The left shoulder of a robot figure is open in front, so that the arm's bolts can be reached, and needs a front cover. Take the middle of the shoulder's rounding, in the plane of the opening, as the datum. The opening's outline is an arc of 59 mm radius on the outer side, with flanks that spread by 9° each toward the torso, whose side is about 69 mm inboard in that plane and draws in above, where the torso rounds off. Three M3 inserts lie in the opening's rim: 39 mm inboard at 58 mm above and below, and 1 mm inboard at 52 mm above. A round ornament, 28 mm across with a 7.8 mm peg, is glued on 6 mm outboard. The cover carries only itself and knocks from passing guests. It comes off whenever the arm does. 120 a year.

The cap repeats the opening's outline and stands 23 mm forward of it, with its front edge rounded to 20 mm so that guests brush against no corner. Its inner side stops 72 mm inboard, and is cut back where that would leave less than 1 mm to the torso. So the gap is 1 mm at mid-height, but about 3 mm at the bottom and, measured level, more than 20 mm at the top, where the torso rounds off.

At 120 a year a shell with inside bosses and a fitted edge is best printed in PA12 powder, then filled and sprayed. The wall is 2 mm.

Three 12 mm bosses reach back to the opening. The screw heads sit 5 mm from the parting in 7 mm counterbores, so an M3 × 10 screw puts 5 mm of thread into each insert and is reached straight from the front.

The ornament lies in a conical recess 2 mm deep, which leaves a shadow line round it. Its peg enters an 8.2 mm hole, with 0.2 mm all round for glue.

CAD program (build123d, mm):

```python
"""Left shoulder cap, drawn in the robot's coordinates: the brief's datum is at x = 232, y = -50, z = 1190, with +x outboard, -y ahead and +z up."""

import math
from bisect import bisect
from functools import cache
from itertools import accumulate
from build123d import *

BOTTOM = (Align.CENTER, Align.CENTER, Align.MIN)
AHEAD = (0, -1, 0)
BEHIND = (0, 1, 0)
CLEAR = {3: 3.4, 4: 4.5, 5: 5.5, 6: 6.6, 8: 9, 10: 11}
PRINTED = 2
TORSO = (
    (880, 135, 142, 99, 2.8, 2.8, 0, 0, 3),
    (920, 135, 142, 99, 2.8, 2.8, 0, 0, 3),
    (1000, 141, 148, 111, 3.2, 3, 0, 0, 3),
    (1100, 157, 159, 115, 3.5, 3.2, 0, 0, 3),
    (1170, 166, 164, 115, 3.5, 3.2, 0, 0, 3),
    (1210, 166, 159, 110, 3.4, 3.1, 0, 0, 3),
    (1240, 161, 138, 97, 3.2, 3, 0, 0, 3),
    (1260, 151, 92, 72, 2.9, 2.8, 0, 0, 3),
    (1271, 134, 42, 38, 2.6, 2.6, 0, 0, 3),
    (1275, 100, 12, 12, 2.4, 2.4, 0, 0, 3),
)
RIDGE_W = 45
SHOULDER_X, SHOULDER_Z, SHOULDER_R, SHOULDER_TAPER, SHOULDER_IN = 232, 1190, 59, 9, 160
CAP_Y = -73
PARTING_Y = -50
CAP_SCREWS = [(193, SHOULDER_Z + 58), (231, SHOULDER_Z + 52), (193, SHOULDER_Z - 58)]
CAP_SEAT, DOT_X, DOT_D = 5, 238, 28


def evenly(rows, count):
    """Rows at even steps, on curves that pass through the given ones and never overshoot them."""
    steps = [math.hypot(b[0] - a[0], max(abs(v - u) for u, v in zip(a[1:4], b[1:4]))) for a, b in zip(rows, rows[1:])]
    rates = [[(v - u) / h for u, v in zip(a, b)] for a, b, h in zip(rows, rows[1:], steps)]
    slopes = [rates[0], *([2 * p * q / (p + q) if p * q > 0 else 0 for p, q in zip(a, b)] for a, b in zip(rates, rates[1:])), rates[-1]]
    out = []
    for i in range(count):
        s, k = i * sum(steps) / (count - 1), 0
        while k < len(steps) - 1 and s > steps[k]:
            s, k = s - steps[k], k + 1
        t, h = s / steps[k], steps[k]
        out.append([(1 + 2 * t) * (1 - t) ** 2 * a + t * (1 - t) ** 2 * h * p + t * t * (3 - 2 * t) * b + t * t * (t - 1) * h * q for a, b, p, q in zip(rows[k], rows[k + 1], slopes[k], slopes[k + 1])])
    return out


def half_section(z, half, depth, full, ridge, crest, draft, spans):
    """Points from +x round to -x on the side that depth points to; both ends lean in by the draft."""
    fine, lean = [], math.tan(math.radians(draft)) * abs(depth)
    for k in range(401):
        t = math.pi * k / 400
        rise = abs(math.sin(t)) ** (2 / full) if 0 < k < 400 else 0
        sunk = min(max((crest - depth * rise) / RIDGE_W, 0), 1)
        width = half - lean * rise - ridge * sunk * sunk * (3 - 2 * sunk)
        fine.append(Vector(width * math.copysign(abs(math.cos(t)) ** (2 / full), math.cos(t)), depth * rise, z))
    run = [0, *accumulate((b - a).length for a, b in zip(fine, fine[1:]))]
    spots = [(bisect(run, s := run[-1] * k / spans) - 1, s) for k in range(1, spans)]
    return [fine[0], *(fine[i] + (fine[i + 1] - fine[i]) * ((s - run[i]) / (run[i + 1] - run[i])) for i, s in spots), fine[-1]]


@cache
def skin(rows, count, spans, sunk, side, runout):
    """The body lofted through rows, sunk by a wall. side -1 or 1 gives the front or rear half, which runs on past y = 0 by runout."""
    rows, wires = evenly(rows, count), []
    rings = [half_section(z, half, -front, nf, ridge, crest, draft, spans)[:-1] + half_section(z, half, back, nb, 0, 0, draft, spans)[:0:-1] for z, half, front, back, nf, nb, ridge, crest, draft in rows]
    for i, ring in enumerate(rings):
        below, above, lean = rings[max(i - 1, 0)], rings[min(i + 1, count - 1)], math.tan(math.radians(rows[i][-1]))
        inward = [(ring[(j + 1) % len(ring)] - ring[j - 1]).cross(above[j] - below[j]).normalized() for j in range(len(ring))]
        points = [p + n * sunk for p, n in zip(ring, inward)]
        if i in (0, count - 1):
            level = sum(p.Z for p in points) / len(points)
            points = [Vector(p.X, p.Y, level) for p in points]
        left, right = (Vector(p.X, 0, p.Z) for p in (points[0], points[spans]))
        edges = {}
        for way, between in ((-1, points[1:spans]), (1, points[:spans:-1])):
            ends = [Vector(-lean, way * end, 0).normalized() * (between[0] - left).length for end in (1, -1)]
            edges[way] = Edge.make_spline([left, *between, right], ends, parameters=list(range(spans + 1)), scale=False)
        past = [p + Vector(way * 0.06, -side, 0) * runout for p, way in ((right, -1), (left, 1))] if runout else []
        chord = [right, *past, left]
        wires.append(Wire([edges[side], *(Edge.make_line(a, b) for a, b in zip(chord, chord[1:]))] if side else list(edges.values())))
    return Solid.make_loft(wires)


def torso_skin(sunk=0, side=0, runout=0):
    return skin(TORSO, 36, 22, sunk, side, runout)


def slab(x=(-600, 600), y=(-600, 600), z=(-600, 1700)):
    x, y, z = sorted(x), sorted(y), sorted(z)
    return Solid.make_box(x[1] - x[0], y[1] - y[0], z[1] - z[0], Plane((x[0], y[0], z[0])))


def upright(y):
    """A sketch plane across y whose own x and y are the robot's x and z; its normal points ahead."""
    return Plane.XZ.offset(-y)


def aim(at, way):
    return Plane(at, z_dir=way).location


def rod(start, way, d, length):
    return Solid.make_cylinder(d / 2, length, Plane(start, z_dir=way))


def shoulder_body(y, edge, sunk=0):
    """The D-shaped prism from the parting to y, rounded there, and open toward the torso."""
    r, lean, inner = SHOULDER_R - sunk, math.radians(SHOULDER_TAPER), SHOULDER_IN - 30
    touch = (SHOULDER_X + r * math.sin(lean), r * math.cos(lean))
    rise = touch[1] + (touch[0] - inner) * math.tan(lean)
    way = math.copysign(1, y - PARTING_Y)
    with BuildPart() as shoulder:
        with BuildSketch(upright(PARTING_Y - way * bool(sunk))):
            with BuildLine():
                ThreePointArc((touch[0], SHOULDER_Z + touch[1]), (SHOULDER_X + r, SHOULDER_Z), (touch[0], SHOULDER_Z - touch[1]))
                Polyline((touch[0], SHOULDER_Z - touch[1]), (inner, SHOULDER_Z - rise), (inner, SHOULDER_Z + rise), (touch[0], SHOULDER_Z + touch[1]))
            make_face()
        extrude(amount=abs(y - PARTING_Y) - sunk + bool(sunk), dir=(0, way, 0))
        fillet([e for e in shoulder.edges().group_by(Axis.Y)[-1 if way > 0 else 0] if e.center().X > inner + 1], edge - sunk)
    return shoulder.part


@cache
def make_left_shoulder_cap():
    dot = (DOT_X, CAP_Y, SHOULDER_Z)
    with BuildPart() as room:
        add(shoulder_body(CAP_Y, 20, PRINTED))
        add([rod((x, PARTING_Y + 2, z), AHEAD, 12, 40) for x, z in CAP_SCREWS], mode=Mode.SUBTRACT)
        add(rod(dot, BEHIND, DOT_D + 22, 4), mode=Mode.SUBTRACT)
    with BuildPart() as cap:
        add(shoulder_body(CAP_Y, 20))
        add(room.part, mode=Mode.SUBTRACT)
        add([slab(x=(0, SHOULDER_IN)), torso_skin(-1)], mode=Mode.SUBTRACT)
        with Locations(aim(dot, BEHIND)):
            Cone(DOT_D / 2 + 9, DOT_D / 2 + 1, 2, align=BOTTOM, mode=Mode.SUBTRACT)
            Cylinder(4.1, 10, mode=Mode.SUBTRACT)
        add([rod((x, PARTING_Y, z), AHEAD, CLEAR[3], 40) for x, z in CAP_SCREWS], mode=Mode.SUBTRACT)
        add([rod((x, PARTING_Y - CAP_SEAT, z), AHEAD, 7, 40) for x, z in CAP_SCREWS], mode=Mode.SUBTRACT)
    return cap.part


result = make_left_shoulder_cap()
```
